Two circuit boards at the front of our robot sit one above the other, and three identical columns keep them 26 mm apart. You're designing the column.

Both boards are 1.6 mm thick with 3.2 mm holes. From below, an M3 screw that also holds the lower board stands 6.4 mm out of that board's top face. From above, an M3 x 8 pan-head screw comes through the upper board, so 6.4 mm of it is left for the column. The upper board must come off without loosening the lower one. The column stands on the boards' faces and mustn't short anything. It carries only the upper board and the pull on its plugs. Make 36 a year.

Each end needs its own thread, so that the upper screw can come out while the lower one stays tight. The post is a 6 mm acetal rod, turned and faced to 26 mm. Acetal insulates, cuts cleanly and holds an M3 thread well enough for a light board.

Both ends are tapped 9 mm deep, which leaves 2.6 mm beyond the 6.4 mm of screw. The tapping drill goes to 11.5 mm to give the tap room. With their points, the two drillings reach 12.25 mm each, so 1.5 mm of solid material stays between them and neither screw can meet the other. The outer edges have 0.3 mm chamfers.

The part in OpenSCAD (millimetres):

```openscad
// Front post.

$fn = 96;

M3 = 3;
M3_CORE = 2.5;
EDGE = 0.3;  // chamfer on the outer edges
POST_D = 6;
POST_THREAD = 9;  // depths in the ends of a post
POST_DRILL = 11.5;
FRONT_POST = 26;
eps = 0.01;

// Height of a 118 degree drill's point.
function cone(d) = d / 2 / tan(59);

// Blind M3 hole that rises from z = 0.
module tapped_hole(thread_depth, drill_depth) {
    rotate_extrude()
        polygon([
            [0, -eps],
            [M3 / 2, -eps],
            [M3 / 2, thread_depth],
            [M3_CORE / 2, thread_depth],
            [M3_CORE / 2, drill_depth],
            [0, drill_depth + cone(M3_CORE)]
        ]);
}

// Round bar that stands on z = 0, with chamfered ends.
module bar(d, length) {
    rotate_extrude()
        polygon([
            [0, 0],
            [d / 2 - EDGE, 0],
            [d / 2, EDGE],
            [d / 2, length - EDGE],
            [d / 2 - EDGE, length],
            [0, length]
        ]);
}

difference() {
    bar(POST_D, FRONT_POST);
    tapped_hole(POST_THREAD, POST_DRILL);
    translate([0, 0, FRONT_POST])
        rotate([180, 0, 0])
            tapped_hole(POST_THREAD, POST_DRILL);
}
```
